A lid is wanted for the gearbox of a mopping robot, 100,000 a year. Origin: output shaft at floor level, with the gear train along +x.

The case's rim is at z 48: round-ended, 120.3 x 55.3 mm outside and 117 x 52 inside, centred at x 32.5. Bosses for 2.6 x 8 screws end at z 48, at x 6 and 60, y ±31.5.

The output gear's nylon hub, 6 mm across, turns at about 150 rpm and reaches from its shoulder at z 51.7 to z 56.5. The lid must steady it against a side push of up to 7 N. Two 2 mm steel pins at x 29.7 and 53.1 end at z 55.6 and need holding at the top; the wheels on them end at z 50 and 53.7. At x 76.5 a pinion ends at z 54.5.

The robot's cover is at z 57.6, and a hand leaning on it with 100 N may press it onto the lid.

The nylon hub turns in the lid itself, so the lid is acetal and needs no separate bush. The hub's bore is 6.2 mm and supports it from z 52.2 upward.

Height is short. The roof's inside is at z 55, just over the pinion, and 1.8 mm of wall brings the top to 56.8. That leaves 0.8 mm under the cover.

Bosses hang from the roof to 0.3 mm above each wheel. They hold the pins in 2.04 mm bores and limit the wheels' end play. These bores are blind and end 0.15 mm above the pins, so the pins are shut in without clips.

It is moulded with its parting at the rim and 1° of draft. The walls follow the case's outline, with a 2 mm radius round the top. Four flat ears, 1.8 mm thick, take the screws.

CAD program (CadQuery, mm):

```python
"""Gearbox lid."""

import math
import cadquery as cq

THIN = 1.8  # inner mouldings
DRAFT = 1
FINE_DRAFT = 0.6  # bosses; the bores are straight
PLAY = 0.2
CLEAR_D = 2.9
CHAMBER_Z = 32.5
BEARING_L = 15  # swivel bearing under the output gear
CLIP_T = 0.7
CLIP_Z = CHAMBER_Z + BEARING_L + 0.5  # underside of the clip over that bearing
JOURNAL_Z = CLIP_Z + CLIP_T + 1.1
MODULE = 0.6
PINION_TEETH, WHEEL_TEETH, OUTPUT_TEETH = 19, 59, 80
STAGE, LAST_STAGE = MODULE * (PINION_TEETH + WHEEL_TEETH) / 2, MODULE * (PINION_TEETH + OUTPUT_TEETH) / 2
FACE_W = 3
WEB = 1.6
HUB_D = 6
SECOND_Z = 47
FIRST_Z = 50.7
BELL_Z = JOURNAL_Z + 0.3
PIN_L = 16
PIN_SEAT_D = 2.04
PIN_Z = 39.6
GEARBOX_SPLIT_Z = 48
GEARBOX_ROOF_Z = 55
GEAR_ROOM_R, GEAR_ROOM_L = 26, 65
LID_SCREWS = [(x, y) for x in (6, 60) for y in (-31.5, 31.5)]


def post(at, d, root, tip, draft=FINE_DRAFT):
    """Round boss or cored hole, d across at its tip and wider toward its root."""
    wide = d / 2 + abs(tip - root) * math.tan(math.radians(draft))
    low, high = (wide, d / 2) if tip > root else (d / 2, wide)
    cone = cq.Solid.makeCone(low, high, abs(tip - root), cq.Vector(*at, min(root, tip)))
    return cq.Workplane(obj=cone)


def holes(places, d, z0, z1):
    return cq.Workplane("XY", origin=(0, 0, z0)).pushPoints(places).circle(d / 2).extrude(z1 - z0)


def lead_in(at, d, z, way, size=0.4):
    """Chamfer at the mouth of a hole that runs from z, up (1) or down (-1)."""
    return post(at, d, z, z + way * size, draft=45)


def gear_room(out, height):
    return (
        cq.Workplane("XY", origin=(GEAR_ROOM_L / 2, 0, GEARBOX_SPLIT_Z))
        .slot2D(GEAR_ROOM_L + 2 * (GEAR_ROOM_R + out), 2 * (GEAR_ROOM_R + out))
        .extrude(height, taper=DRAFT)
    )


PINS = [(LAST_STAGE, 0), (LAST_STAGE + STAGE, 0)]

top, pin_top = GEARBOX_ROOF_Z + THIN, PIN_Z + PIN_L + 0.15

lid = gear_room(THIN, top - GEARBOX_SPLIT_Z).faces(">Z").edges().fillet(2)
for x, y in LID_SCREWS:
    lug = (
        cq.Workplane("XY", origin=(x, y - math.copysign(2, y), GEARBOX_SPLIT_Z))
        .rect(7, 11)
        .extrude(THIN)
        .edges("|Z")
        .fillet(3)
    )
    lid = lid.union(lug)
lid = lid.cut(gear_room(0, GEARBOX_ROOF_Z - GEARBOX_SPLIT_Z))
lid = lid.cut(holes(LID_SCREWS, CLEAR_D, GEARBOX_SPLIT_Z, top))

for at, bore, z, end in (
    ((0, 0), HUB_D + PLAY, BELL_Z + WEB + PLAY, top),
    (PINS[0], PIN_SEAT_D, SECOND_Z + FACE_W, pin_top),
    (PINS[1], PIN_SEAT_D, FIRST_Z + FACE_W, pin_top),
):
    lid = (
        lid.union(post(at, bore + 3, GEARBOX_ROOF_Z, z + 0.3))
        .cut(holes([at], bore, z, end))
        .cut(lead_in(at, bore, z + 0.3, 1))
    )

result = lid
```
